A control console stands on a low plinth in front of a machine base, and this part is the plinth's wall on three sides. Datum: floor, centre line, rear end of the plinth. The top plate's underside is at 195 mm and will be cut to your outline, within 760 wide and 900 long. At the rear end two straps, with outer faces 738 mm apart, lie inside the wall for 54 mm. It carries a filter fan and an outlet filter, each with a 150 mm square frame and a 125 mm square cut-out, one on each side of the front. Two floor lugs, 100 wide, 60 long and 15 thick, weld to its foot near the front and must not stand out where people walk. Trucks turn past both front corners. Fifty a year.

One strip of 3 mm S235, laser cut and folded four times, makes the whole wall without a seam. It is 190 mm high and is welded under the top plate. It stops 5 mm above the floor, so that the lugs bear and not a thin edge.

Outside it is 744 mm wide, which leaves 738 inside for the straps, and 884 mm long. The front corners are cut off by faces 246 mm wide, leaving a 420 mm front. These faces solve two things. The lugs weld to them and still lie inside the rectangle of 744 by 884, where nobody trips over them. And each takes a 150 mm filter frame with 48 mm to spare on either side.

The cut-outs are centred 113 mm up, which keeps the frames above the lugs and below the top plate. The bends are of about 41 and 49 degrees.

The model, in CadQuery:

```python
"""Plinth skirt. The floor is z = 0 and the centre line x = 0; the plinth's rear end is at y = -631, and its front looks toward -y."""

import cadquery as cq

BASE_FRONT = -630
DECK_Z = 205
DECK_T = 10
UNDER_Z = DECK_Z - DECK_T
PLINTH_X = 372
PLINTH_NOSE = 210
PLINTH_FRONT = -1515
PLINTH_CORNER = -1330
SKIRT_T = 3
SKIRT_Z = 5
VENT_CUT = 125
VENT_Z = 113

PLINTH_REAR = BASE_FRONT - 1
PLINTH_PLAN = [
    (-PLINTH_X, PLINTH_REAR),
    (-PLINTH_X, PLINTH_CORNER),
    (-PLINTH_NOSE, PLINTH_FRONT),
    (PLINTH_NOSE, PLINTH_FRONT),
    (PLINTH_X, PLINTH_CORNER),
    (PLINTH_X, PLINTH_REAR),
]
CORNERS = [
    cq.Plane(
        origin=(s * (PLINTH_X + PLINTH_NOSE) / 2, (PLINTH_FRONT + PLINTH_CORNER) / 2, VENT_Z),
        xDir=(PLINTH_X - PLINTH_NOSE, s * (PLINTH_CORNER - PLINTH_FRONT), 0),
        normal=(s * (PLINTH_CORNER - PLINTH_FRONT), PLINTH_NOSE - PLINTH_X, 0),
    )
    for s in (1, -1)
]

# A bent sheet, open at the top, the bottom and the rear; the bends are SKIRT_T in radius inside
skirt = (
    cq.Workplane("XY", origin=(0, 0, SKIRT_Z))
    .polyline(PLINTH_PLAN)
    .close()
    .extrude(UNDER_Z - SKIRT_Z)
    .edges("|Z and (not >Y)")
    .fillet(2 * SKIRT_T)
    .faces("<Z or >Z or >Y")
    .shell(-SKIRT_T)
)

for corner in CORNERS:
    skirt = skirt.cut(cq.Workplane(corner).box(VENT_CUT, VENT_CUT, 4 * SKIRT_T))

result = skirt
```
